A drone's loudspeaker needs the horn that carries speech from its 40 W driver to the ground 100 m below. Ahead of the tilt axis, the driver's 44 mm flange bears 43 mm out and its 16 mm snout reaches 2 mm further. A separate round cup, 58 mm across at most, lies 58 to 114 mm out, open to the rear, and turns the sound back; its three 6.6 mm legs, on a 53 mm circle, reach back to 46 mm out and are screwed on from behind. A carrier disc, 77 mm across, screws on 21 mm out at four points on a 66 mm circle. At the axis a round cover, 82 mm across, butts against the horn from behind. The horn tilts from level to straight down between bracket arms 84 mm apart, on a 20 mm disc and a 16 mm boss at the axis, and must stay within 135 mm of the axis. It works in rain; 120 a year.

Speech needs a wide mouth and a long path, but only 135 mm is free. So the horn is folded: sound goes up a central tube, back inside the cup and out along the flare, some 160 mm in a depth of about 70 mm.

The mouth is 170 x 114 mm. Its edge is roughly 500 mm round, which carries sound well from about 340 / 0.5 = 680 Hz up, enough for clear words. Its furthest edge in the tilting plane is 127 mm from the axis.

Flare, tube and barrel are one piece, which only printing gives without a complex mould. PA12 at about 2 mm is light and tough. The barrel is 82 mm across and clears the arms by 1 mm a side.

A 3 mm floor seats the driver and takes the cup's screws. Four posts behind it end 21 mm from the axis for the carrier. The barrel stops at the axis, with half-round cuts there, so it slips over disc and boss. Rain can get in at these cuts and at the cover's joint. Without a drain, a barrel pointing straight down can hold water 32 mm deep round the driver, so a 4 mm hole goes through its underside, right behind the floor. The hole bites 0.5 mm into the floor, and so lies at the barrel's lowest point from level to straight down.

The part in CadQuery (millimetres):

```python
"""Horn. The tilt axis is the y axis, z is up when the horn is level, and the mouth points to -x."""

import math
import cadquery as cq

BARREL_R = 41
HORN_WALL = 2
HORN_FLOOR = (-46, -43)
HORN_ROWS = [(0, 41, 41, 2), (-15, 41, 41, 2), (-30, 41.3, 41.1, 2), (-45, 42.5, 41.6, 2), (-60, 46, 43, 2.1), (-74, 51.5, 45, 2.3), (-86, 58, 47.5, 2.55),
             (-97, 66, 50.5, 2.85), (-106, 75, 53.5, 3.2), (-114, 85, 57, 3.5)]  # x, half width, half height, fullness
PLUG_LEG_R = 26.5
CARRIER_BOLT_R = 33
CARRIER_X = (-21, -18)


def ring_of(r, count, first=0):
    return [(r * math.cos(math.radians(first + 360 * k / count)), r * math.sin(math.radians(first + 360 * k / count))) for k in range(count)]


def rod(d, plane, origin, length, centres=((0, 0),)):
    """Cylinders from a plane along its normal."""
    return cq.Workplane(plane, origin=origin).pushPoints(centres).circle(d / 2).extrude(length)


def turned(profile):
    """Revolves a profile of (x, r) corners about x."""
    return cq.Workplane("XY").polyline(profile).close().revolve(360, (0, 0), (1, 0))


def flare(rows):
    """A smooth loft through rounded sections."""
    wires = []
    for x, a, b, n in rows:
        points = []
        for u, v in ring_of(1, 32, 270):
            r = (abs(u) ** n + abs(v) ** n) ** (-1 / n)
            points.append(cq.Vector(x, a * u * r, b * v * r))
        edge = cq.Edge.makeSpline(points, periodic=True, parameters=list(range(33)))
        wires.append(cq.Wire.assembleEdges([edge]))
    return cq.Solid.makeLoft(wires)


PLUG_LEGS, CARRIER_BOLTS = ring_of(PLUG_LEG_R, 3, 90), ring_of(CARRIER_BOLT_R, 4, 45)

front, back = HORN_FLOOR
inside = [(x, a - HORN_WALL * (1 + (x / 135) ** 4), b - HORN_WALL, n) for x, a, b, n in HORN_ROWS[2:]]
cavity = cq.Workplane(obj=flare(inside + [(-117, 86, 56.3, 3.6)])).cut(
    cq.Workplane("XY").box(-front, 120, 120).translate((front / 2, 0, 0))
)

horn = (
    cq.Workplane(obj=flare(HORN_ROWS))
    .cut(cavity)
    .cut(rod(2 * (BARREL_R - HORN_WALL), "YZ", (back, 0, 0), -back))
    # the sound runs up this tube, back inside the cup and out
    .union(turned([(front, 0), (front, 10), (-100, 15), (-100, 0)]))
    .cut(turned([(back, 0), (back, 8.1), (back - 2.2, 8.1), (back - 2.2, 7), (-100, 13.4), (-100, 0)]))
    .union(rod(8, "YZ", (back, 0, 0), CARRIER_X[0] - back, CARRIER_BOLTS))
    .cut(rod(2.3, "YZ", (CARRIER_X[0] - 9, 0, 0), 9, CARRIER_BOLTS))
    .cut(rod(3.2, "YZ", (front, 0, 0), back - front, PLUG_LEGS))
    # rain drains here at every tilt, as the hole bites 0.5 into the floor
    .cut(rod(4, "XY", (back + 1.5, 0, -BARREL_R - 3), 6))
    # Half-round cuts in the barrel's rear end, for the disc (+y) and the boss (-y).
    .cut(rod(22, "XZ", (0, 50, 0), 20))
    .cut(rod(17, "XZ", (0, -30, 0), 20))
)

result = horn
```
